Needed, ten times a year: a surround for the left rear wheel opening of an outdoor patrol robot. It hides the raw edge of the side panel and holds that panel in place. Datum: X forward from midway between the axles, Y left, Z up from the ground (mm). Draw the part turned −35° about Y, so that its length lies along its own X.

- Wheel opening, in (x,z): (−120,219), (−122,402), (−245,514), (−529,522), with the two upper inside corners rounded to 60.
- Side panel: outer face at y=530, its edge 5 back from the opening and running on to x=−576. Its rim turns inward to y=500.15, just short of the chassis. It has holes of 13 at (−80,300) and of 15 at (−270,548) and (−375,548), and must slide as it warms.
- Chassis: outer face at y=500, 4.76 thick. Tapping screws, 4.8×22, come through it from inside at those three places.
- Stones and mud from the tyre; the knock of a boot.

The panel must be held but not clamped. Three 12 mm bosses pass through its holes and stand on the chassis, so the screws pull the trim against metal and not against the panel. The panel has 0.5 mm round the first boss and 1.5 mm round the others, and can grow away from the middle.

Each boss is 30 mm long, the distance from chassis to panel face. A 4 mm pilot hole, 20 mm deep, takes the 17 mm of screw that comes through the sheet.

The visible band is 8 mm thick with its outer edges rounded by 4 mm, so a boot slides off. A 3 mm lip follows the opening and reaches 26 mm inward. It covers the panel's edge but for the last 4 mm toward the chassis, and stops at x=−518, so the panel's last 58 mm stay bare. This misses the need to hide the raw edge: the lip must reach 29.5 mm inward, to y=500.5, and band and lip must run on to x=−576. The lip turns thrown mud away but does not seal: below z=515 the chassis's outer face ends at x=−96, and splashes can still get behind the panel through the gap of about 15 mm beside its upright edge.

Band, lip and bosses are one piece of sintered PA12. It is tough, and it needs no tool for a curved part made ten times a year.

The part in CadQuery (millimetres):

```python
"""Left rear trim."""

import cadquery as cq

DECK_Y = 500
BODY_Y = 530
SIDE_END_X = -578
WALL = 3
PANEL_DEPTH = BODY_Y - DECK_Y
ARCH, ARCH_R, ARCH_LIP = [(120, 219), (122, 402), (245, 514)], 60, 26  # edge of a wheel opening
TRIM_T, TRIM_EDGE = 8, [(215, 571, 70), (66, 430, 90), (63, 275, 60), (102, 219)]
TRIM_TIP = [(529, 522), (529, 535, 6), (465, 571, 20)]
TRIM_SLANT = 35  # of a trim's chord, which is its own X
TRIM_BOSSES, TRIM_BOSS_D = [(80, 300), (270, 548), (375, 548)], 12
PILOT_D, PILOT_L = 4, 20  # for 4.8 tapping screws
Z = cq.Vector(0, 0, 1)
FAR = 1500


def side(y):
    """A workplane seen from the left: u runs to the rear, v up and the normal outward."""
    return cq.Workplane(cq.Plane(origin=(0, y, 0), xDir=(-1, 0, 0), normal=(0, 1, 0)))


def outline(points):
    """A closed sketch through (u, v) corners; a third number rounds that corner."""
    corners = [p[:2] for p in points]
    sketch = cq.Sketch().polygon(corners + corners[:1])
    for u, v, radius in (p for p in points if len(p) > 2):
        sketch = sketch.vertices(cq.selectors.NearestToPointSelector((u, v, 0))).fillet(radius).reset()
    return sketch


def shifted(line, distance):
    """The corners of a line that runs parallel, to its left."""
    points, out = [cq.Vector(*p[:2]) for p in line], []
    for k, p in enumerate(points):
        before = p - points[k - 1] if k else points[1] - p
        after = points[k + 1] - p if k < len(points) - 1 else before
        a, b = Z.cross(before.normalized()), Z.cross(after.normalized())
        q = p + (a + b) * (distance / (1 + a.dot(b)))
        out.append((q.x, q.y, before.cross(after).z))
    return out


def strip(line, thickness, radius):
    """The section of a sheet that lies to the left of a line and is bent at its corners with that inside radius."""
    def rounded(distance, inner):
        corners = shifted(line, distance)
        return [(u, v, radius + thickness * (turn * inner < 0)) if abs(turn) > 1e-9 else (u, v) for u, v, turn in corners]
    return rounded(0, -1) + rounded(thickness, 1)[::-1]


def make_left_rear_trim():
    """Drawn on the left side, with a lip into the wheel well."""
    points = [ARCH[0], (*ARCH[1], ARCH_R), (*ARCH[2], ARCH_R), *TRIM_TIP, *TRIM_EDGE]
    face = (
        side(BODY_Y)
        .placeSketch(outline(points))
        .extrude(TRIM_T)
        .faces(">Y")
        .edges()
        .fillet(TRIM_T / 2)
    )

    lip_end = SIDE_END_X + 60
    lip_room = cq.Workplane("XY", origin=(lip_end, 0, ARCH[0][1] + 1)).box(-lip_end, FAR, FAR, centered=False)
    lip = (
        side(BODY_Y - ARCH_LIP)
        .placeSketch(outline(strip([*ARCH, TRIM_TIP[0]], WALL, ARCH_R)))
        .extrude(ARCH_LIP)
        .intersect(lip_room)
    )

    feet = side(DECK_Y).pushPoints(TRIM_BOSSES)
    bosses = feet.circle(TRIM_BOSS_D / 2).extrude(PANEL_DEPTH)
    pilots = side(DECK_Y).pushPoints(TRIM_BOSSES).circle(PILOT_D / 2).extrude(PILOT_L)

    part = face.union(lip).union(bosses).cut(pilots)
    return part.rotate((0, 0, 0), (0, 1, 0), -TRIM_SLANT)


result = make_left_rear_trim()
```
